This floor fills the square between four beams of a cargo multicopter and carries four 8.5 kg battery packs through 2 g landings; 50 a year. From its centre, repeating each quarter turn: beam faces lie 280 mm out, their tops 19 mm above the floor's underside, with M4 threads at y = -306, x = -195, -130, -55, 100 and 228. A pack's foot (14 mm head, 8 mm neck) enters at (199.5, -87.5) and slides 4 mm toward +y; its M4 thumb screws pass at (54.5, -288) and (134.5, -288). On each beam's top a landing-gear saddle covers x = -110.4 to -76.4, with a 2 mm cheek down the beam's inner face, and corner plates leave only x = -217 to 247 free. M3 fixings: housing (44, 44), lead guide (261, -196) and (261, -122), box below (±120, -174). Leads need 25 mm holes at the centre and (255, -77). Repeating each half turn, M3 fixings for boards sit at x = -128, -3, 128, y = -128, -28, and for converters at (-143, 0) and (-67, 0). The 330 mm box below must stay closed.

Folded sheet gives floor and hangers in one piece. I use 2 mm 5052-H32, which takes the tight double bends; each wall rises from the floor and turns outward into a 33 mm lip on the beam's top. The weight hangs on the beams, and the screws only locate it.

The walls stand 279 mm out, 1 mm clear of each beam. The lips' screw holes are slots, 7 x 5 mm, lying across the beam, so folding error doesn't strain the frame. Each side has two lips with a 40 mm gap between them for the saddle and its cheek, and they end 4 mm short of the corner plates.

Each pack's foot gets a keyhole: a 15 mm entry and a 9 mm slot toward the centre, which holds the pack down once it is pushed in. Twelve windows of 72 x 56 mm lie under the packs but outside the closed box, and save about 0.25 kg. The fixings for the box and the boards are 4.2 mm holes for pressed-in nuts and standoffs, because nobody can reach a loose nut under a fitted pack.

CAD program (CadQuery, mm):

```python
"""Deck. Hangs between the beams by its slotted lips and carries the packs."""

import cadquery as cq

BEAM_OFFSET = 300
BEAM_Z = 480
BEAM_W = 40
BEAM_H = 60
SIDE, TOP = BEAM_W / 2, BEAM_H / 2
M3 = 3.4
M6 = 6.6
CLINCH_HOLE = 4.2
LARGE_PORT = 25
DECK_T, DECK_Z, DECK_LIP, DECK_PLAY, DECK_SLOT = 2, 491, 33, 1, (7, 5)
DECK_HALF = BEAM_OFFSET - SIDE - DECK_PLAY
DECK_SPANS = [(-213, -113), (-73, 243)]
DECK_SCREWS, DECK_SCREW_Y = (-195, -130, -55, 100, 228), -6
BAY_SCREWS = [(x, -174) for x in (-120, 120)]
LEAD_Y = -76
BUS_Y = 78
BUS_SCREWS = [(x, y) for x in (-128, -3, 128) for y in (-50, 50)]
CONVERTER_X = -105
CONVERTER_SCREW = 38
GUIDE_X = 261
GUIDE_SCREWS = (-196, -122)
LEAD_DROP = (GUIDE_X - 6, LEAD_Y - 1)
TOWER_BOSS = 44
PACK_W = 211
PACK_AT = (94.5, -168.5)
PACK_FOOT_AT = (105, 85)
PACK_FOOT_D = 14
PACK_FOOT_NECK = 8
PACK_SLIDE = 4
THUMB_X = (-40, 40)
THUMB_OUT = 14
THUMB_Y = BEAM_OFFSET + PACK_AT[1] - PACK_W / 2 - THUMB_OUT


def quarters(*points):
    """Points repeated at each quarter turn about z."""
    return [p for x, y in points for p in ((x, y), (-y, x), (-x, -y), (y, -x))]


def upstand(sheet, high, lip, out, start, end):
    """A folded wall on the -y side, its outer face at y = -out, with a lip turned outward; the inner radius is one thickness."""
    return (
        cq.Workplane(cq.Plane(origin=(end, -out, 0), xDir=(0, -1, 0), normal=(-1, 0, 0)))
        .moveTo(-3 * sheet, 0)
        .lineTo(-2 * sheet, 0)
        .tangentArcPoint((2 * sheet, 2 * sheet))
        .lineTo(0, high - 2 * sheet)
        .tangentArcPoint((sheet, sheet))
        .lineTo(lip, high - sheet)
        .lineTo(lip, high)
        .lineTo(sheet, high)
        .tangentArcPoint((-2 * sheet, -2 * sheet))
        .lineTo(-sheet, 2 * sheet)
        .tangentArcPoint((-sheet, -sheet))
        .lineTo(-3 * sheet, sheet)
        .close()
        .extrude(end - start)
    )


DECK_PORTS = [(0, 0), *quarters(LEAD_DROP)]
DECK_STANDOFFS = [(way * x, way * (y - BUS_Y)) for way in (1, -1) for x, y in BUS_SCREWS]
CONVERTER_HOLES = [(x, 0) for x in (-CONVERTER_SCREW, CONVERTER_SCREW)]

high, flat = BEAM_Z + TOP + DECK_T - DECK_Z, 2 * (DECK_HALF - 2 * DECK_T)

# folded walls of one side, with the holes in their lips
lip_holes = (
    cq.Workplane("XY", origin=(0, 0, high))
    .pushPoints([(x, DECK_SCREW_Y - BEAM_OFFSET) for x in DECK_SCREWS])
    .slot2D(*DECK_SLOT, 90)
    .pushPoints([(PACK_AT[0] + x, THUMB_Y - BEAM_OFFSET) for x in THUMB_X])
    .circle(M6 / 2)
    .extrude(-DECK_T)
)
first, second = [upstand(DECK_T, high, DECK_LIP, DECK_HALF, start, end) for start, end in DECK_SPANS]
walls = first.union(second).cut(lip_holes)

# openings of one side
foot_x = PACK_AT[0] + PACK_FOOT_AT[0]
foot_y = PACK_AT[1] + PACK_FOOT_AT[1] - PACK_SLIDE
keyhole = (  # keyhole for the pack's foot
    cq.Workplane("XY")
    .center(foot_x, foot_y)
    .circle(PACK_FOOT_D / 2 + 0.5)
    .extrude(DECK_T)
    .union(
        cq.Workplane("XY")
        .center(foot_x, foot_y + PACK_SLIDE / 2)
        .slot2D(PACK_SLIDE + PACK_FOOT_NECK + 1, PACK_FOOT_NECK + 1, 90)
        .extrude(DECK_T)
    )
)
windows = (
    cq.Workplane("XY")
    .pushPoints([(x, -224) for x in (5, 95, 185)])
    .rect(72, 56)
    .extrude(DECK_T)
    .edges("|Z")
    .fillet(10)
)

deck = (
    cq.Workplane("XY")
    .box(flat, flat, DECK_T, centered=(True, True, False))
    .edges("|Z")
    .fillet(30)
)
for side in range(4):
    turn = (0, 0, 0), (0, 0, 1), 90 * side
    deck = deck.union(walls.rotate(*turn)).cut(windows.rotate(*turn)).cut(keyhole.rotate(*turn))

holes = [
    (LARGE_PORT, DECK_PORTS),
    (CLINCH_HOLE, quarters(*BAY_SCREWS) + DECK_STANDOFFS),  # M3 clinch nuts and standoffs
    (
        M3,
        quarters((TOWER_BOSS, TOWER_BOSS), *[(GUIDE_X, y) for y in GUIDE_SCREWS])
        + [(way * CONVERTER_X + x, y) for way in (1, -1) for x, y in CONVERTER_HOLES],
    ),
]
for diameter, points in holes:
    deck = deck.cut(cq.Workplane("XY").pushPoints(points).circle(diameter / 2).extrude(DECK_T))

result = deck
```
